Fine rotation of a wafer chuck: a thimble turns this screw, which pushes an arm 71.6 mm from the chuck's axis. Distances run from the end of the barrel that faces the arm, positive toward the thimble, at mid travel.

- One degree a turn, seven turns each way.
- Brass barrel: thread M8 x 1.25 from 0 to 22 mm, then an 8.5 mm bore; a bush of 6 mm bore from 112 to 120 mm.
- At -104 mm a hardened dowel, 6 x 12 mm, carried in the screw's tip, meets the arm's steel ball. A spring presses them together with 8 to 20 N.
- Thimble: 6 mm hole from 128.75 mm, 20 mm deep, with an M4 set screw at 140.75 mm.
- Inward, the thimble stops on the barrel. Outward, the screw itself must stop on the barrel's end face, a ring from 8 to 12 mm in diameter.
- The screw is fitted from the arm's side.
- 120 a year, indoors.

One turn moves the tip 1.25 mm, and 1.25 / 71.6 is one degree. Seven turns need 8.75 mm each way.

The screw is turned and threaded from stainless steel 303, which runs well in a brass thread. It is 250.75 mm long.

The tip is 11 mm thick. That leaves 2.5 mm of wall round the reamed 5.98 mm hole that grips the dowel; at the thread's 8 mm it would be 1 mm. The rear shoulder of the tip is also the outward stop. At mid travel it stands 8.75 mm from the barrel.

The thread is 37 mm long, so it fills the barrel's 22 mm at the inward end and still 19.5 mm at the outward end. A 2.5 mm relief at the shoulder gives the threading tool room to run out.

The rest is 5.96 mm thick. It passes through the barrel's thread during fitting and runs in the bush with 0.04 mm play. A 12 mm flat at the end takes the set screw, so a burr cannot jam the thimble.

The model, in build123d:

```python
"""Theta screw, at mid travel. z runs along its axis toward the thimble, from a point 18 mm inside the barrel's end that faces the arm: z is the brief's distance less 18."""

import math
from collections import namedtuple
from build123d import *

PITCH = {2: 0.4, 3: 0.5, 4: 0.7, 5: 0.8, 6: 1, 6.35: 1.27, 8: 1.25, 10: 1.5}
DOWEL_GRIP = 0.02  # a hole that keeps a dowel or a pressed ring is so much smaller


class Span(namedtuple("Span", "lo hi")):
    mid = property(lambda self: (self.lo + self.hi) / 2)
    size = property(lambda self: self.hi - self.lo)


Room = namedtuple("Room", "x y z")


def room(x0, x1, y0, y1, z0, z1):
    """An upright box by its faces."""
    return Room(*(Span(*sorted(pair)) for pair in ((x0, x1), (y0, y1), (z0, z1))))


theta_range = 7
journal_flat = 0.5
theta_thread = 8
tangent_ball_d = 6
tangent_ball_y = -5
tangent_r = round(PITCH[theta_thread] / math.radians(1), 1)  # one degree a turn
theta_stroke = theta_range * PITCH[theta_thread]
theta_bracket = room(tangent_r - 17, tangent_r + 17, -130, -112, 0, 28)
feed_journal = 6
running_play = 0.04
thread_relief = 2.5
barrel_length = 102
barrel_thread_length = 22
theta_tip_d = 11
theta_anvil = (6, 12)  # a hardened dowel in the screw's tip meets the ball
thimble_bore = 20
theta_tip = theta_bracket.y.lo - tangent_ball_y + tangent_ball_d / 2
theta_thread_z = Span(-theta_bracket.y.size - theta_stroke, barrel_thread_length - theta_bracket.y.size + theta_stroke)


def block(r, radius=0, axis="z", mode=Mode.ADD):
    """A block, its edges along axis rounded."""
    u, v, w = {"x": (r.y, r.z, r.x), "y": (r.x, r.z, r.y), "z": r}[axis]
    prism([(u.lo, v.lo), (u.hi, v.lo), (u.hi, v.hi), (u.lo, v.hi)], axis, w, radius, mode)


def recess(r, radius=0, axis="z"):
    block(r, radius, axis, Mode.SUBTRACT)


def prism(corners, axis, span, radius=0, mode=Mode.ADD, at=Location()):
    """An outline in the two other axes, extruded along axis."""
    plane = {"x": Plane.YZ.offset(span[0]), "y": Plane.XZ.offset(-span[1]), "z": Plane.XY.offset(span[0])}[axis]
    plane = Plane(at * plane.location)
    with BuildSketch(plane) as outline:
        Polygon(*corners, align=None)
        if radius:
            fillet(outline.vertices(), radius)
    extrude(outline.sketch, amount=span[1] - span[0], dir=plane.z_dir, mode=mode)


def boss(d, z0, z1, *frames, mode=Mode.ADD):
    """A cylinder along the z axis of each frame."""
    with Locations(*[at * Pos(0, 0, (z0 + z1) / 2) for at in frames or [Location()]]):
        Cylinder(d / 2, abs(z1 - z0), mode=mode)


def bore(d, z0, z1, *frames):
    boss(d, z0, z1, *frames, mode=Mode.SUBTRACT)


def flat(d, z0, z1, side=-1):
    """The flat on a shaft on which a set screw bears."""
    recess(room(side * d, side * (d / 2 - journal_flat), -d, d, z0, z1))


end = barrel_length + theta_stroke + thimble_bore - 2
with BuildPart() as screw:
    boss(feed_journal - running_play, theta_tip, end)
    boss(theta_tip_d, theta_tip, theta_thread_z.lo)
    boss(theta_thread, theta_thread_z.lo + thread_relief, theta_thread_z.hi)
    flat(feed_journal, end - 12, end, 1)
    bore(theta_anvil[0] - DOWEL_GRIP, theta_tip, theta_tip + theta_anvil[1])

result = screw.part
```
